Right half of a robot forearm, split at Y = 0. Origin on the elbow axis; X to the wrist, Y left, Z up.

- Elbow idler ring: face at Y = −59, 29.6 mm bore. On a 38 mm circle: six M3 threads from 30°, and a 3 mm dowel at 0°, 4 mm proud.
- The 54 mm square elbow drive and upper arm swing between the cheeks through 225°. Folded, the upper arm's centreline is at Z = −30.
- Roll drive: 54 mm square, axis at Z = 30, X = 96 to 204. Side M3 holes 17 mm above and below the axis, every 12 mm from X = 186 down.
- Left half: 4 mm dowels, 6 mm proud, at (X, Z) = (70, 6), (57, 48), (104, 63), (180, 61.5). M3 threads at (70, 26), (57, 40).
- Three leads, up to 4.5 mm, enter from the right near the elbow. Two continue above the drive at Y = −16. A fourth, 4.5 mm, runs along the elbow axis to the elbow drive, through this cheek and the idler ring. All are threaded through with their plugs on, up to 9.8 x 8.2 mm or 12.6 x 3.6 mm.
- Load: 650 N at the idler.
- Drives reach 80 °C; 20 yearly.

The shape is a cheek that flows into half a square sleeve. At this volume it is a filament print, in ABS for the 80 °C drives, laid on its cheek so that the layers run along the arm.

The cheek is 11 mm thick with a 25 mm end radius. At the elbow axis, past the 23 mm cable port and two screw holes, a 650 N pull along the arm gives about 3.5 MPa of plain tension. The pull acts in the idler's bearing, 9 mm inside the middle of the cheek, and so bends it too. At the axis the aluminium ring takes most of the bending; just past the ring, 5.9 N m on a 53 x 11 mm section gives 5.5 MPa, or 6.6 MPa with the tension there. Printed ABS bears roughly 15 MPa at 80 °C, so the cheek holds. A low boss centres the cheek in the idler ring.

The sleeve's side bears directly on the drive's case. Fourteen screws hold it, their heads sunk to leave 3 mm of grip. A 109 x 15 mm slot between the rows bares the case, which helps it cool.

The dowel holes are 4.03 mm, a close slip fit, so all four enter together. A print alone is not that true: they are reamed afterwards, at 20 °C, through the bushed plate that also guides the left half's holes. Two posts meet the left half at the cross screws.

A slanted 26 x 13 mm window takes three leads in, and the port takes the fourth; both pass the plugs. A duct 15 mm wide and 7 mm high leads two on, with slots for a tie. The larger plug does not fit along the duct, which is therefore open toward the drive: while the half is still off, the plugs go in through the 42 x 12 mm slot at its wrist end and out through the window, and the leads are laid in. The cheek also has a pointed ear.

CAD program (CadQuery, mm):

```python
"""Forearm right."""

import math
import cadquery as cq

UPPER_ARM = 264
FOREARM, ROLL_OFFSET = 258, 30
CLEAR = 3.4
HEAD_ROOM = 6.2
DOWEL_D = 3
DOWEL_SUNK = 4
LEAD = 0.5  # lead-in of bores and spigots
PRINT_PLAY = 0.2

# The elbow and roll servo modules
MODULE_SIDE, MODULE_LENGTH, MODULE_CORNER = 54, 108, 3
MODULE_ROW = 17  # side holes lie in two rows, this far from the middle
MODULE_FIRST = 18  # and begin this far behind the horn's face
IDLER_BORE, IDLER_OUTER = 25, 32  # idler bearing
HOLE_PITCH = 12
HOLE_DEPTH = 6
IDLER_STACK = 10
IDLER_SHOULDER = 1.2
IDLER_RING_WALL = 6
HUB_LENGTH = 18
WRIST_SIDE, WRIST_BASE = 42, 15
ROLL_HORN = FOREARM - WRIST_SIDE / 2 - WRIST_BASE - HUB_LENGTH

# The two cheeks that straddle a pitch module
FORK_RADIUS, FORK_THICK, RING_GRIP = 25, 11, 5.5
FORK_INNER = (MODULE_LENGTH + IDLER_STACK) / 2
FORK_OUTER = FORK_INNER + FORK_THICK
CHEEK_EDGE, CHEEK_FLARE = 1.5, 12
LOFT_STEP = 12
CROTCH_FROM = 28
WINDOW_R = 2.5
POST_WIDE = 10
POST_HALF = 10
POST_GRIP = 5
LINK_PIN_DEEP = 7
LINK_PIN_SLIP = 4.03
FORE_SKIN = [(-28, 71.5, -27, 27, 4), (0, 71.5, -26, 27, 4), (18, 71.5, -22, 32, 4), (36, 70, -15, 41, 6), (50, 64, -9.5, 50, 8), (65, 53, -5, 61, 10),
             (80, 42, -3.5, 70, 10), (95, 35, -3, 70, 7), (115, 33, -3, 68, 5), (150, 33, -3, 66.5, 4), (218, 33, -3, 64, 4)]
FORE_ROOM = [(28, 55, -11, 29, 7), (50, 53, -4, 43.5, 8), (65, 45, 0, 55.5, 8), (80, 35.5, 1.5, 64.5, 8), (98, 27, 3, 63, 5)]
TOP_ARCH, BOTTOM_ARCH, SLEEVE_GRIP = 16, 40, 3
EAR, EAR_THICK = [(8, 20), (17, 51), (42, 42), (42, 20)], 6
SLEEVE_HOLES = (0, 2, 3, 4, 5, 6, 7)
SIDE_SLOT, SIDE_SLIT = (152.5, 109, 15), (70, 26, 17, 6.5, -45)
TOP_WINDOWS = [[(62, 4), (90, 4), (72, 26)], [(64, -3), (72, -28), (94, -21), (94, -3)], [(212, -12), (212, 22), (190, 22)], [(187, 16), (168, 5), (171, 24)],
               [(164, 12), (164, 24), (122, 24), (122, 12)]]
TOP_SLOTS = [(105, 7, 8), (125, 18, 12), (147, 9, 12), (182, 42, 12)]  # x, length and width, over the duct
BOTTOM_WINDOWS = [[(208, -23), (208, 23), (184, 0)], [(188, 12), (188, 24), (170, 22), (170, 4)], [(188, -12), (188, -24), (170, -22), (170, -4)],
                  [(162, -11), (162, 11), (112, 11), (112, -11)], [(102, -16), (102, 16), (82, 0)]]
HARNESS_WINDOW, HARNESS_WINDOW_FROM = (57, 40, 26, 13, 39), 32  # x, z, length, width and slant
DUCT_X, DUCT_Y, DUCT_WIDE, DUCT_HIGH = (90, 190), -16, 15, 7  # under the top skin; the leads are laid in before the half closes over the module
FORE_POSTS = [(SIDE_SLIT[0], -2, SIDE_SLIT[1] + POST_WIDE / 2), (HARNESS_WINDOW[0], HARNESS_WINDOW[1] - POST_WIDE / 2, 51)]
FORE_SCREWS, FORE_PINS = [SIDE_SLIT[:2], HARNESS_WINDOW[:2]], ((70, 6), (57, 48), (104, 63), (180, 61.5))
TIE_WIDE = 2.5
TIE_THICK = 1
TIE_PLAY = 0.4
DUCT_TIE = (8, 7)
TIE_IN_FORE = (156, DUCT_Y, ROLL_OFFSET + MODULE_SIDE / 2 + 2.5)


def circle_of(diameter, count, start=0):
    return [(diameter / 2 * math.cos(a), diameter / 2 * math.sin(a)) for a in (math.radians(start + k * 360 / count) for k in range(count))]


def sleeve_places():
    depths = list(range(MODULE_FIRST, MODULE_LENGTH - HOLE_DEPTH + 1, HOLE_PITCH))
    return [(ROLL_HORN - depths[k], ROLL_OFFSET + row * MODULE_ROW) for row in (-1, 1) for k in SLEEVE_HOLES]


def block(x, y, z):
    return cq.Workplane("XY").box(x[1] - x[0], y[1] - y[0], z[1] - z[0], centered=False).translate((x[0], y[0], z[0]))


def side_plane(out):
    """Looks out of the right side, this far from the split face."""
    return cq.Workplane("XZ", origin=(0, -out, 0))


def screw_holes(places, out, grip, head_room):
    """Cutter for screws whose heads sit this far out from the split face."""
    shanks = side_plane(out).pushPoints(places).circle(CLEAR / 2).extrude(-(grip + 1))
    heads = side_plane(out).pushPoints(places).circle(HEAD_ROOM / 2).extrude(head_room)
    return shanks.union(heads)


def window(corners, z, depth):
    """A polygon with rounded corners, cut up or down from z."""
    return cq.Workplane("XY", origin=(0, 0, z)).polyline(corners).close().extrude(depth).edges("|Z").fillet(WINDOW_R)


def eased(rows):
    """Rows at even steps, on curves that pass through the given ones without overshooting."""
    rates = [[(v - u) / (b[0] - a[0]) for u, v in zip(a, b)] for a, b in zip(rows, rows[1:])]
    slopes = [rates[0], *([2 * p * q / (p + q) if p * q > 0 else 0 for p, q in zip(a, b)] for a, b in zip(rates, rates[1:])), rates[-1]]
    count = round((rows[-1][0] - rows[0][0]) / LOFT_STEP)
    for i in range(count + 1):
        x = rows[0][0] + i * (rows[-1][0] - rows[0][0]) / count
        k = max(j for j in range(len(rows) - 1) if rows[j][0] <= x)
        h = rows[k + 1][0] - rows[k][0]
        t = (x - rows[k][0]) / h
        yield [(1 + 2 * t) * (1 - t) ** 2 * a + t * (1 - t) ** 2 * h * p + t * t * (3 - 2 * t) * b + t * t * (t - 1) * h * q
               for a, b, p, q in zip(rows[k], rows[k + 1], slopes[k], slopes[k + 1])]


def flowing(rows):
    """A smooth body along X through rounded sections."""
    sections = []
    for x, half, front, back, radius in eased(rows):
        section = cq.Workplane("YZ", origin=(x, 0, (front + back) / 2)).rect(2 * half, back - front).val()
        sections.append(section.fillet2D(radius, section.Vertices()))
    return cq.Workplane(obj=cq.Solid.makeLoft(sections))


def cheek_blank():
    """The round end and flat outer face of the right cheek; it opens out toward the link."""
    flare, reach = math.radians(CHEEK_FLARE), 2 * UPPER_ARM
    start = (-FORK_RADIUS * math.sin(flare), FORK_RADIUS * math.cos(flare))
    waist = (start[0] + FORK_RADIUS * math.cos(flare), start[1] + FORK_RADIUS * math.sin(flare))
    return (
        cq.Workplane("XZ")
        .moveTo(*start)
        .threePointArc((-FORK_RADIUS, 0), (start[0], -start[1]))
        .lineTo(waist[0], -waist[1])
        .lineTo(waist[0] + reach, -reach)
        .lineTo(waist[0] + reach, reach)
        .lineTo(*waist)
        .close()
        .extrude(FORK_OUTER)
        .faces("<Y")
        .edges()
        .fillet(CHEEK_EDGE)
    )


def arch(depth, low, high):
    """Opens the fork between its cheeks; the skin's edge runs into them without a corner."""
    return (
        cq.Workplane("XY", origin=(0, 0, low))
        .moveTo(CROTCH_FROM, -FORK_INNER)
        .ellipseArc(depth, FORK_INNER, -90, 90)
        .lineTo(CROTCH_FROM - UPPER_ARM, FORK_INNER)
        .lineTo(CROTCH_FROM - UPPER_ARM, -FORK_INNER)
        .close()
        .extrude(high - low)
    )


# The right half: split along its middle, so that it can close over the elbow and the roll module
far = 3 * MODULE_SIDE
half = flowing(FORE_SKIN).intersect(cheek_blank()).cut(flowing(FORE_ROOM))

# The fork swings round the elbow module and folds over the upper arm
half = half.cut(arch(TOP_ARCH, ROLL_OFFSET / 2, far)).cut(arch(BOTTOM_ARCH, -far, ROLL_OFFSET / 2))

# The halves clamp the roll module's 54 mm case between their sides
sleeve = (
    cq.Workplane("YZ", origin=(ROLL_HORN - MODULE_LENGTH, 0, ROLL_OFFSET))
    .rect(MODULE_SIDE, MODULE_SIDE + 2 * PRINT_PLAY)
    .extrude(far)
    .edges("|X")
    .chamfer(MODULE_CORNER - 1)
)
duct = block(DUCT_X, (DUCT_Y - DUCT_WIDE / 2, DUCT_Y + DUCT_WIDE / 2),
             (ROLL_OFFSET + 15, ROLL_OFFSET + MODULE_SIDE / 2 + PRINT_PLAY + DUCT_HIGH))
half = half.cut(sleeve).cut(duct)

half = half.cut(cq.Workplane("XZ").moveTo(SIDE_SLOT[0], ROLL_OFFSET).slot2D(*SIDE_SLOT[1:]).extrude(far, both=True))
half = half.cut(cq.Workplane("XZ").moveTo(*SIDE_SLIT[:2]).slot2D(*SIDE_SLIT[2:]).extrude(far, both=True))
for x, length, width in TOP_SLOTS:
    slot = cq.Workplane("XY", origin=(x, DUCT_Y, ROLL_OFFSET + 10)).rect(length, width).extrude(far)
    half = half.cut(slot.edges("|Z").fillet(WINDOW_R))
for corners in TOP_WINDOWS:
    half = half.cut(window(corners, ROLL_OFFSET + 10, far))
for corners in BOTTOM_WINDOWS:
    half = half.cut(window(corners, ROLL_OFFSET - 20, -far))
for x, foot, top in FORE_POSTS:
    half = half.union(block((x - POST_WIDE / 2, x + POST_WIDE / 2), (-POST_HALF, 0), (foot, top)))

half = half.union(side_plane(FORK_INNER).polyline(EAR).close().extrude(EAR_THICK).edges("|Y").fillet(WINDOW_R))

# The right cheek has a spigot for the idler ring and a hole for its dowel, and passes the elbow drive's lead
radius, port = IDLER_OUTER / 2 - IDLER_SHOULDER - PRINT_PLAY, IDLER_BORE / 2 - 1
ring_pcd = IDLER_OUTER + IDLER_RING_WALL
inward = cq.Vector(0, 1, 0)
spigot = cq.Solid.makeCone(radius, radius - LEAD, IDLER_SHOULDER, cq.Vector(0, -FORK_INNER, 0), inward)
half = half.union(cq.Workplane(obj=spigot))
half = half.cut(side_plane(FORK_INNER).pushPoints(circle_of(ring_pcd, 1)).circle((DOWEL_D + PRINT_PLAY) / 2).extrude(DOWEL_SUNK + LEAD))
half = half.cut(screw_holes(circle_of(ring_pcd, 6, 30), FORK_INNER + RING_GRIP, RING_GRIP, FORK_THICK))
half = half.cut(side_plane(FORK_OUTER).circle(port).extrude(FORK_THICK + IDLER_SHOULDER + LEAD, both=True))
port_edge = cq.Solid.makeCone(port + CHEEK_EDGE, port, CHEEK_EDGE, cq.Vector(0, -FORK_OUTER, 0), inward)
half = half.cut(cq.Workplane(obj=port_edge))

# A screw from the right half draws each post onto an insert in the left
half = half.cut(screw_holes(FORE_SCREWS, POST_GRIP, POST_GRIP, FORK_OUTER))

# Dowels are pressed into the left half; they are a close slip fit here, so that all go in at once
half = (
    half.copyWorkplane(cq.Workplane("ZX"))
    .pushPoints([(z, x) for x, z in FORE_PINS])
    .cskHole(LINK_PIN_SLIP, LINK_PIN_SLIP + 2 * LEAD, 90, depth=LINK_PIN_DEEP)
)

half = half.cut(screw_holes(sleeve_places(), MODULE_SIDE / 2 + SLEEVE_GRIP, SLEEVE_GRIP, 2 * SLEEVE_GRIP))
half = half.cut(side_plane(HARNESS_WINDOW_FROM).moveTo(*HARNESS_WINDOW[:2]).slot2D(*HARNESS_WINDOW[2:]).extrude(FORK_OUTER))

# Two slots for the legs of a cable tie
for leg in (-1, 1):
    slot = cq.Workplane("XY").box(TIE_WIDE + 2 * TIE_PLAY, TIE_THICK + TIE_PLAY, DUCT_TIE[1] + 2 * TIE_THICK)
    half = half.cut(slot.translate((
        TIE_IN_FORE[0],
        TIE_IN_FORE[1] + leg * (DUCT_TIE[0] + TIE_THICK + TIE_PLAY) / 2,
        TIE_IN_FORE[2] + DUCT_TIE[1] / 2,
    )))

result = half
```
